- Guards the top of a robotic mower's right rear wheel, on the side next to the body, against fingers and thrown grass.
- Datum: ground below the rear axle; x forward, y left, z up, in mm.
- Wheel: axis at x 0, z 112; Ø224 over its lugs; from y −176 to −228. It turns both ways and carries wet grass.
- Body: three screw bosses with tops at z 191, at (35.5, −135), (−3, −135) and (−3, −152), for 4.2 mm screws from above. The body's roof slopes away below them; nothing may hang below z 168 there.
- Load: knocks from branches and hands.
- Outdoors; 15,000 a year.

Nothing supports this guard on the wheel's side, so it reaches over the tyre from a foot on the body. I choose unfilled PP, which bends under a knock and recovers, in a UV-stabilised grade, since plain PP turns brittle outdoors, and mould it with walls of 2.5 to 3 mm.

The blade is an arc of 117 mm radius with its crest at z 247. Its centre lies ahead of and above the axle. With a turned-down rim 8 mm deep, the inside still clears the lugs by about 14 mm, room for clumps of grass to pass. The rim stiffens the free edge, and its outer edge is rounded by 2 mm.

A leg drops beside the tyre, about 10 mm from it, into a hollow foot. The foot's roof lies on the three bosses, and its lower edge follows the body with a 0.2 mm gap. Two sloping ribs tie leg to foot, where a push on the blade bends it most.

To keep fingers out on the body's side, the leg runs the blade's whole length, from x −10 to 97. A leg from x 21 to 79 would leave a gap about 30 mm long and 44 mm high behind it, between foot and rim, open to the lugs, with a smaller one ahead. The foot's side lies at y −165 to meet the leg; ahead of the foot, the leg itself reaches down to the body, with the same 0.2 mm gap. That does not close everything: behind x −10 there is no guard, and the lugs stand bare above the body's roof back to x −97. The 14 mm under the blade's front, rear and outer edges also still admits a finger, so the mower needs a warning to keep hands off its wheels.

The part in build123d (millimetres):

```python
"""Right fender."""

import functools
import math
from build123d import *

WALL = 3  # blade, leg and the foot's roof
SKIN = 2.5  # the foot's sides
DRAFT = 1
CLEAR_D = 4.6
HOUSING = [(434, 95, 30), (350, 192, 40), (152, 192, 14), (116, 168, 20), (-60, 168, 12), (-60, 120, 12), (32, 120, 8), (32, 100, 8), (-76, 100, 12), (-90, 86, 12)]
GROOVE_Z = 144
SEAL_HIGH = 2.3
SHOULDER_Z, LID_Z, SHOULDER_SLOPE = 168, 217.5, 18
SEAM_X, SEAM_Z = 157, 220  # a point on the line of the lid's rear slope
FLANK_Z = 155  # the lid's flanks rise at 45 degrees from here
LID_STEP_X, LEDGE_Z = 272, 200
PLINTH = [(86, -60, 6), (160, -60, 6), (160, 60, 6), (131, 88.5, 6), (86, 88.5, 6)]
PEDESTAL, PEDESTAL_Y = [(189, 150, 0), (191, 177, 12), (317, 177, 12), (319, 150, 0)], 192  # behind the charging contacts
CROWN_X, CROWN_Z, CROWN_ALONG, CROWN_ACROSS = 242, 224, 349, 780  # apex and the two radii
RAIN_X = 222
RAIN_Y = 183
RAIN_Z = 160
COVER = [(325, 144.5, 1), (187, 144.5, 4), (SEAM_X, 128, 2)]
FENDER_X, FENDER_Z, FENDER_R, FENDER_RIM = 8, 247, 117, 8  # crest and radius of the blade
FENDER = [(-10, 163, 4), (97, 163, 4), (97, 198, 5), (60, 217, 14), (-10, 217, 5)]
FENDER_FOOT, FENDER_FOOT_Z = [(-13, 123, 6), (48, 123, 6), (48, 165, 0), (-13, 165, 4)], 194
FENDER_SCREWS = [(35.5, 135), (-3, 135), (-3, 152)]
CUT_D = 220
BLADE_R = 85
BLADE_T, BLADE_W, BLADE_HEEL, BLADE_HOLE, BLADE_BEVEL = 0.6, 18, 11, 6.5, 16


def tan(degrees):
    return math.tan(math.radians(degrees))


def both(half):
    """A half outline, or half a pattern, with its mirror image across the middle."""
    return [*half, *((p[0], -p[1], *p[2:]) for p in reversed(half) if p[1])]


def pad(size, x=0, y=0):
    """The outline of a rounded rectangle (length, width, radius)."""
    length, width, r = size
    return [(x + i * length / 2, y + j * width / 2, r) for i, j in ((1, 1), (-1, 1), (-1, -1), (1, -1))]


def contour(corners, z, inset=0):
    """Lines and arcs round an outline at height z, moved inward by inset."""
    at = [Vector(c[0], c[1], z) for c in corners]
    hand = math.copysign(1, sum(a.cross(b).Z for a, b in zip(at, at[1:] + at[:1])))
    turns = []
    for k, c in enumerate(corners):
        u, v = (at[k] - at[k - 1]).normalized(), (at[(k + 1) % len(at)] - at[k]).normalized()
        inward = (Vector(-u.Y, u.X) + Vector(-v.Y, v.X)) * (hand / (1 + u.dot(v)))
        bend, tip = math.atan2(u.cross(v).Z, u.dot(v)), at[k] + inward * inset
        convex = math.copysign(1, bend * hand)
        r = max(c[2] - inset * convex, 0.5) if len(c) > 2 and c[2] else 0
        reach = r * math.tan(abs(bend) / 2)
        turns.append((tip - u * reach, tip + (inward - inward.normalized()) * (r * convex), tip + v * reach, r))
    edges = []
    for k, (start, middle, end, r) in enumerate(turns):
        edges.append(Edge.make_line(turns[k - 1][2], start))
        if r:
            edges.append(Edge.make_three_point_arc(start, middle, end))
    return edges


def wall_between(low, high):
    """The plane, cone or ruled face from an edge of one level to the same edge of the next."""
    a, b, c, d = low @ 0, low @ 1, high @ 1, high @ 0
    if low.geom_type == GeomType.LINE and (b - a).normalized().cross((c - d).normalized()).length < 1e-8:
        return Face(Wire.make_polygon([a, b, c, d]))
    if low.geom_type == GeomType.CIRCLE and (low.arc_center - high.arc_center).cross(Vector(0, 0, 1)).length < 1e-6:
        return Face.revolve(Edge.make_line(a, d), math.degrees(low.length / low.radius), Axis(low.arc_center, (a - low.arc_center).cross(low % 0)))
    return Face.make_surface_from_curves(low, high)


def tiers(corners, *levels):
    """A solid through levels (z, inset) of one outline; a level may bring its own outline as a third item."""
    rings = [contour(level[2] if len(level) > 2 else corners, *level[:2]) for level in levels]
    walls = [wall_between(a, b) for low, high in zip(rings, rings[1:]) for a, b in zip(low, high)]
    return Solid(Shell([Face(Wire(rings[0])), *walls, Face(Wire(rings[-1]))]))


def prism(corners, z0, z1, inset=0, draft=DRAFT):
    """An outline at z0, drawn to z1 and narrowing by the draft (widening, if that is negative)."""
    return tiers(corners, (z0, inset), (z1, inset + abs(z1 - z0) * tan(draft)))


def across(side, y0, y1, inset=0, draft=0):
    """A side view's outline (x, z), drawn from y0 to y1."""
    return Plane.XZ * prism(side, -y0, -y1, inset, draft)


def lengthwise(section, x0, x1, inset=0, draft=0):
    """A cross section's outline (y, z), drawn from x0 to x1."""
    return Plane.YZ * prism(section, x0, x1, inset, draft)


def cone(x, y, z0, z1, d, draft=0):
    """A round boss or hole of diameter d at z0, narrowing toward z1 by the draft."""
    base, high = Plane((x, y, z0), x_dir=(1, 0, 0), z_dir=(0, 0, z1 - z0)), abs(z1 - z0)
    return Solid.make_cone(d / 2, d / 2 - high * tan(draft), high, base) if draft else Solid.make_cylinder(d / 2, high, base)


def block(x, y, z):
    return Solid.make_box(abs(x[1] - x[0]), abs(y[1] - y[0]), abs(z[1] - z[0]), Plane((min(x), min(y), min(z))))


def rib(a, b, root, tip, thick=1.6, draft=0.5):
    """A rib from a to b in plan; thick is at its tip."""
    a, b = Vector(*a), Vector(*b)
    side = Vector(0, 0, 1).cross(b - a).normalized() * (thick / 2)
    return prism([(p.X, p.Y) for p in (a - side, b - side, b + side, a + side)], tip, root, 0, -draft)


def facets(planes, inset=0):
    """The convex body behind planes (point, outward normal), each moved in by inset."""
    solid = block((-300, 600), (-400, 400), (-100, 400))
    for point, normal in planes:
        solid = solid.split(Plane(Vector(point) - Vector(normal).normalized() * inset, z_dir=normal), keep=Keep.BOTTOM)
    return solid


def through(a, b, c):
    """The plane through three points, facing up."""
    normal = (Vector(b) - Vector(a)).cross(Vector(c) - Vector(a)).normalized()
    return a, normal * math.copysign(1, normal.Z)


def slope_y(a, b):
    """The plane through two points (y, z) of a cross section."""
    return through((0, *a), (0, *b), (1, *a))


def paired(*planes):
    """Planes of the left side, with those of the right."""
    return [(Vector(p[0], s * p[1], p[2]), Vector(n.X, s * n.Y, n.Z)) for p, n in planes for s in (1, -1)]


def crown(w):
    """The doubly curved front of the lid."""
    major = CROWN_ACROSS - CROWN_ALONG
    arc = Edge.make_circle(CROWN_ALONG - w, Plane((CROWN_X, 0, CROWN_Z - CROWN_ALONG), x_dir=(1, 0, 0), z_dir=(0, -1, 0)), 35, 145)
    axis = Axis((0, 0, CROWN_Z - CROWN_ALONG - major), (1, 0, 0))
    return Solid.revolve(Face(Wire([arc, Edge.make_line(arc @ 1, arc @ 0)])).rotate(axis, -25), 50, axis)


@functools.cache
def lid_body(w):
    """The lid, which is the roof of the mower's body under the foot; w moves its faces inward."""
    nose, corner = HOUSING[0][:2], HOUSING[1][:2]
    inward = Vector(nose[1] - corner[1], corner[0] - nose[0]).normalized()
    flanks = paired(slope_y((corner[1], FLANK_Z), (corner[1] - 10, FLANK_Z + 10)), through((*nose, FLANK_Z), (*corner, FLANK_Z), Vector(*nose, FLANK_Z + 10) + inward * 10))
    foot, knee = (SEAM_X - (SEAM_Z - z) / tan(SHOULDER_SLOPE) for z in (SHOULDER_Z, LID_Z))
    with BuildPart() as roof:
        add(across([(-120, 100), (LID_STEP_X + 6, 100), (LID_STEP_X, LID_Z), (knee, LID_Z, 0), (foot, SHOULDER_Z, 60), (-120, SHOULDER_Z)], -220, 220, w))
        add(crown(4 + w) & block((CROWN_X, 480), (-220, 220), (110, LID_Z - w)))
        add(facets(flanks, w), mode=Mode.INTERSECT)
        ledge = prism(both(COVER), LEDGE_Z - w, 240, -0.4 - w, -DRAFT) - facets(paired(slope_y((104, LID_Z), (116, LEDGE_Z))), w)
        add(ledge, mode=Mode.SUBTRACT)
        add(prism(PLINTH, LID_Z - w, 150, w, -DRAFT))
        add(across(PEDESTAL, -150, -PEDESTAL_Y - 2, w))
        add(prism(pad((34, 40, 8), RAIN_X, RAIN_Y + 8), RAIN_Z - w, 200, -w, -2), mode=Mode.SUBTRACT)
        add(prism(both(HOUSING), GROOVE_Z + SEAL_HIGH - bool(w), 240, w), mode=Mode.INTERSECT)
    return roof.part


def make_left_fender():
    def blade(w):
        return Solid.make_cylinder(FENDER_R - w, 150, Plane((FENDER_X, 100, FENDER_Z - FENDER_R), x_dir=(0, 0, -1), z_dir=(0, 1, 0)))

    leg_y = FENDER[0][1]
    with BuildPart() as fender:
        add(prism(FENDER, 160, 250, -0.8) & blade(0))
        fillet(fender.faces().filter_by(GeomType.CYLINDER).sort_by(SortBy.AREA)[-1].edges(), 2)
        leg = lengthwise([(leg_y - 10, 150), (leg_y + 3, 150), (leg_y + 5, 250), (leg_y - 10, 250)], FENDER[0][0] - 5, FENDER[1][0] + 5)  # the blade's whole length, to keep fingers out
        add([prism(FENDER, 159, 250, WALL - 0.8) & blade(WALL), blade(FENDER_RIM) - leg], mode=Mode.SUBTRACT)
        add(prism(FENDER_FOOT, 160, FENDER_FOOT_Z))
        add([lengthwise([(leg_y + 1.5, FENDER_FOOT_Z - 1), (leg_y + 1.5, z), (leg_y - 36, FENDER_FOOT_Z - 1)], 0, 60) & rib((x, 120), (x, 170), 190, 245) for x, z in ((27, 240), (44, 236))])
        add([prism(FENDER_FOOT, 159, FENDER_FOOT_Z - WALL, SKIN), Pos(0, 0, 0.2) * lid_body(0), block((-50, 150), (100, 250), (100, SHOULDER_Z))], mode=Mode.SUBTRACT)
        add([cone(x, y, FENDER_FOOT_Z, FENDER_FOOT_Z - WALL, CLEAR_D) for x, y in FENDER_SCREWS], mode=Mode.SUBTRACT)
    return fender.part


def make_blade():
    """A knife of the mower's cutter, not the fender's blade; the fender doesn't use it."""
    tip, half = CUT_D / 2 - BLADE_R, BLADE_W / 2
    with BuildPart() as blade:
        with BuildSketch():
            add(Face(Wire(contour(BLADE, 0))))
            Circle(BLADE_HOLE / 2, mode=Mode.SUBTRACT)
        extrude(amount=BLADE_T)
        run = BLADE_T / tan(BLADE_BEVEL)
        add([lengthwise([(s * half, 0), (s * half, BLADE_T), (s * (half - run), BLADE_T)], -BLADE_HEEL, tip) for s in (1, -1)], mode=Mode.SUBTRACT)
    return blade.part


BLADE = both([(CUT_D / 2 - BLADE_R, BLADE_W / 2, 0.4), (-2, BLADE_W / 2, 0.5), (-BLADE_HEEL, 5, 0.5)])
blade = make_blade()

with BuildPart() as fender:
    add(make_left_fender())
    mirror(about=Plane.XZ, mode=Mode.REPLACE)

result = fender.part
```
